A one-shot thermal fuse protects a heater only if it stays pressed on the hot aluminium plate that it watches, and this part presses it there. The datum is the axis of an M3 screw, head 5 mm across, in the plate's face. The fuse lies crosswise with its axis 10.5 mm above the screw. It has a soft silicone sleeve, 6 mm across and 34 mm long, sunk 1.2 mm into a groove, and a 4 x 11 mm metal can in the middle, centred over the screw. To the left, the flange of a heating cartridge ends 7.5 mm from the screw's axis. The place can pass 200 °C in a fault, and the sleeve is insulation that must not be cut. 20,000 are needed a year.

Above 200 °C a plastic clip would creep, so this one is stainless spring strip, 0.3 mm thick, stamped in a progressive die. Tumbling takes off the burrs that could cut the sleeve.

It is a flat foot with a 3.4 mm screw hole and a square hook over the fuse. The hook is 5.8 mm wide inside for a 6 mm sleeve, and its top also sits 0.1 mm into the sleeve, so it doesn't bite deep.

That bite alone doesn't keep the fuse pressed. With a square bend at the foot, the clip starts with less than 3 N and loses it all once the hot silicone has taken a set of 0.1 mm. The bend at the foot therefore turns through 84° instead of 90°, so that the free hook leans 6° toward the plate. Screwed down, the hook is then sprung up by about 0.4 mm over the fuse and presses with about 11 N. With 8 mm from the screw's head to the fuse's axis, that bends the strip to about 420 MPa, well below the 1350 MPa proof stress of 1.4310 +C1500 strip. Once the sleeve has set by 0.1 mm, about 8 N are left.

The strip is 14 mm wide. Its edges therefore lie 1.5 mm beyond each end of the 11 mm can, where they don't pinch the sleeve against hard metal, and it still clears the cartridge's flange by 0.5 mm. Bends have a 1.8 mm inside radius, six thicknesses, which hard strip needs. The free leg ends about 1 mm above the plate when the hook is over the fuse, and 0.35 mm above it with no fuse there, so the hook can press down fully.

The model, in CadQuery:

```python
"""Fuse clip. Presses the sleeved fuse on the plate.

Drawn free: its hook leans 6 degrees toward the plate, and the fuse springs it up.
The origin is on the screw's axis in the plate's face; y runs up to the fuse, z out from the plate.
"""

import cadquery as cq

FUSE_D = 6
FUSE_UP = 10.5
FUSE_SUNK = 1.2
CLIP_W = 14
CLIP_T = 0.3
CLIP_R = 1.8
CLIP_FOOT = 4.5
CLIP_LIP = 1
CLIP_LEAN = 0.1045  # sine of 6 degrees
CLIP_NIP = 0.1
CLIP_JAW, CLIP_TOP = (FUSE_D + CLIP_T) / 2 - CLIP_NIP, FUSE_D - FUSE_SUNK + CLIP_T / 2 - CLIP_NIP
M3_HOLE = 3.4

# Middle line of the bent strip (y, z)
bend = CLIP_R + CLIP_T / 2
cosine = (1 - CLIP_LEAN**2) ** 0.5


def lean(y, z):
    """A step along the upright hook, leaned toward the plate."""
    return y * cosine + z * CLIP_LEAN, z * cosine - y * CLIP_LEAN


path = (
    cq.Workplane("YZ")
    .moveTo(-CLIP_FOOT, CLIP_T / 2)
    .lineTo(FUSE_UP - CLIP_JAW - bend, CLIP_T / 2)
    .tangentArcPoint((bend * cosine, bend * (1 - CLIP_LEAN)))  # turns through 84 degrees only
    .line(*lean(0, CLIP_TOP - CLIP_T / 2 - (2 - CLIP_LEAN) * bend))
    .tangentArcPoint(lean(bend, bend))
    .line(*lean(2 * (CLIP_JAW - bend), 0))
    .tangentArcPoint(lean(bend, -bend))
    .line(*lean(0, CLIP_LIP + bend - CLIP_TOP))
)

clip = (
    cq.Workplane("ZX", origin=(0, -CLIP_FOOT, CLIP_T / 2))
    .rect(CLIP_T, CLIP_W)
    .sweep(path)
)
clip = clip.cut(cq.Workplane("XY").circle(M3_HOLE / 2).extrude(CLIP_T, both=True))

result = clip
```
